A lead screw moves this part 12.2 mm up and down in an instrument lid, and it spreads the screw's force, at most 200 N, over four springs that press a heated plate. All positions are from the screw's axis. The screw ends in a 9.4 mm spigot with flats 7 mm apart, clamped by a screw and a 12 mm washer. The springs, 7 mm inside and 9 mm outside, push up from below at (±30, ±19), each round a 6 mm stud that slides through by 3.2 mm and carries a 9 mm washer on top. Two fixed posts of 7.1 mm at (53, −56) and (−53, 56) must keep screw and plate from turning under 680 N mm, the most that the knob's clutch passes when it is loosened against the stop. A 2 mm stop pin is to be held firmly at (0, 7.8). It is dry but warm there; 1,500 a year are wanted.

Everything here lies in one plane, so a flat laser-cut plate is enough: 2 mm galvanised steel, tumbled to take the edges off.

The spigot enters a hole with matching flats, 0.15 mm wider, which passes the torque. Holes of 6.9 mm let the studs slide, yet leave the whole 7 mm inside edge of a centred spring on metal. Play can shift a spring by 0.5 + 0.45 = 0.95 mm; its outside then still reaches 3.55 mm from the hole's centre, past the hole's 3.45 mm, so it can't slip through.

The middle is 70 mm wide. Half the load acts 30 mm from the centre line, so the moment there is 100 x 30 = 3,000 N mm. Less the spigot and pin holes, 61 mm of width remains: 3,000 / (61 x 2² / 6) = 74 MPa, well under the 140 MPa yield.

Two ears reach out to the posts with 8 mm holes. The posts are 77 mm from the axis, so each takes only 680 / 154 = 4.4 N and the plate slides without binding. The pin's hole is reamed to 1.98 mm for a press fit, since a laser-cut hole is not true enough.

The model, in build123d:

```python
"""Pressure plate."""

import math
from build123d import *

def sin(a): return math.sin(math.radians(a))


def cos(a): return math.cos(math.radians(a))


def both(*spots): return [(s * x, y) for x, y in spots for s in (1, -1)]


MID = 42
STUDS = [(x, MID + y) for x, y in both((30, -19), (30, 19))]
GUIDES = [(53, MID - 56), (-53, MID + 56)]
STEEL = 2
SPIGOT_D = 9.4
SPIGOT_FLATS = 7
STOP_R = 7.8
STOP_D = 2
STOP_ANGLES = 90 - 2 * math.degrees(math.asin(STOP_D / 2 / STOP_R)), 90
NUT_STOP, PLATE_STOP = [(STOP_R * cos(a), STOP_R * sin(a)) for a in STOP_ANGLES]


def double_d(d, flats):
    with BuildSketch() as shape:
        Circle(d / 2)
        Rectangle(d + 1, flats, mode=Mode.INTERSECT)
    return shape.sketch


STOP_HOLE = STOP_D - 0.02

(gx, gy), spots = (GUIDES[0][0], GUIDES[0][1] - MID), [(x, y - MID) for x, y in STUDS]
with BuildPart() as plate:
    with BuildSketch() as flat:
        half = [(-50, -35), (24, -35), (gx - 7, gy - 7), (gx + 7, gy - 7), (gx + 7, -20), (50, -10)]
        Polygon(*half, *[(-x, -y) for x, y in half], align=None)
        fillet(flat.vertices(), 5)
        add(double_d(SPIGOT_D + 0.2, SPIGOT_FLATS + 0.15), mode=Mode.SUBTRACT)
        with Locations(spots):
            Circle(3.45, mode=Mode.SUBTRACT)
        with Locations((gx, gy), (-gx, -gy)):
            Circle(4, mode=Mode.SUBTRACT)
        with Locations(PLATE_STOP):
            Circle(STOP_HOLE / 2, mode=Mode.SUBTRACT)
    extrude(amount=STEEL)

result = plate.part
```
